- Seals a belt cover to one side of a robot's forearm fork; the other side is its mirror image.
- Datum: wrist axis, x forward, z up. The joint's outline wraps these circles (x, z, radius; minus is hollow): (−363, −8, 8), (−328, 0, 15), (−274, −36, −42), (−244, −144, −150), (0, 0, 57), (−242, −101, 200), (−317, 45, 54).
- The cover's rim is 4 mm wide.
- Round each screw a boss joins the rim: 11 mm across on the fork, 13 mm wide on the cover.
- M4 screws at (−366, 33), (−325, 93), (−226, 93), (−125, 75), (−30, 58), (50, −13), (−53, −38), (−156, −7), (−256, 11), (−341, −10).
- Gap when closed: 0.8 mm.
- Dust, spatter, traces of grease.
- 600 a year.

Grease rules out natural rubber, so this is NBR. A 1 mm sheet in a 0.8 mm gap is squeezed by 20%, enough to seal faces that are only milled.

The strip follows the outline and is 5 mm wide. The rim is 4 mm, and the spare millimetre lies inward. Where the gasket lies a little too far out, it still covers the rim; where it lies 0.5 mm too far in, 3.5 mm of the rim still presses on it.

Ten screws stand inside the strip. Each gets an ear 12 mm wide that runs out to the edge, with a 4.5 mm hole. The ears seal round the screws and keep a long, limp ring in place while the cover goes on.

Being flat, the same piece turned over fits the other side of the fork. It is laser-cut from sheet: 600 a year of a shape about 430 mm long do not call for a cutting die.

The model, in CadQuery:

```python
"""Fork gasket. The origin lies 1080 behind the wrist axis, the brief's datum. X points forward, Y up (the brief's z), and Z is the thickness."""

import math
import cadquery as cq

FORE = 1080  # from the origin to the wrist axis
WRIST_HUB_R = 57
BEAM = [(717, -8, 8), (752, 0, 15), (806, -36, -42), (836, -144, -150), (FORE, 0, WRIST_HUB_R), (838, -101, 200), (763, 45, 54)]
COVER_SCREWS = [(714, 33), (755, 93), (854, 93), (955, 75), (1050, 58), (1130, -13), (1027, -38), (924, -7), (824, 11), (739, -10)]
SCREW_HOLE = 4.5  # clearance hole
GASKET = 1
GASKET_EAR = 12
COVER_WALL = 4


def path(outline, inset=0):
    """For each circle of the outline: where the outline meets it, the middle of its arc, and where it leaves."""
    circles = [(complex(u, v), r - inset) for u, v, r in outline]
    ways = []
    for (a, r), (b, q) in zip(circles, circles[1:] + circles[:1]):
        s = (q - r) / abs(b - a)
        ways.append((b - a) / abs(b - a) * complex(math.sqrt(1 - s**2), -s))
    out = []
    for (c, r), come, go in zip(circles, ways[-1:] + ways, ways):
        turn = math.atan2((go / come).imag, (go / come).real)
        turn += math.copysign(2 * math.pi, r) if turn * r < 0 else 0
        middle = come * complex(math.cos(turn / 2), math.sin(turn / 2))
        points = [c - 1j * r * way for way in (come, middle, go)]
        out.append([(p.real, p.imag) for p in points])
    return out


def slab(outline, inset=0):
    """The outline, moved inward by inset, at the gasket's thickness."""
    arcs = path(outline, inset)
    profile = cq.Workplane("XY").moveTo(*arcs[-1][2])
    for start, middle, end in arcs:
        profile = profile.lineTo(*start).threePointArc(middle, end)
    return profile.close().extrude(GASKET)


def nearest(at, outline, inset=0):
    """The point of the outline, moved inward by inset, that is nearest to at."""
    p = complex(*at)
    arcs = [[complex(*q) for q in arc] for arc in path(outline, inset)]
    feet = []
    for (u, v, r), (a, m, b), (c, _, _) in zip(outline, arcs, arcs[1:] + arcs[:1]):
        centre = complex(u, v)
        foot = centre + abs(r - inset) * (p - centre) / abs(p - centre)
        if abs(foot - m) <= abs(a - m):
            feet.append(foot)
        along = ((p - b) * (c - b).conjugate()).real / abs(c - b) ** 2
        feet.append(b + (c - b) * min(max(along, 0), 1))
    best = min(feet, key=lambda foot: abs(foot - p))
    return best.real, best.imag


# A strip inside the outline, with an ear round each screw
opening = slab(BEAM, COVER_WALL + 1)
for at in COVER_SCREWS:
    out = nearest(at, BEAM, -GASKET_EAR)
    opening = opening.cut(slab([(*at, GASKET_EAR / 2), (*out, GASKET_EAR / 2)]))

holes = cq.Workplane("XY").pushPoints(COVER_SCREWS).circle(SCREW_HOLE / 2).extrude(GASKET)

result = slab(BEAM).cut(opening).cut(holes)
```
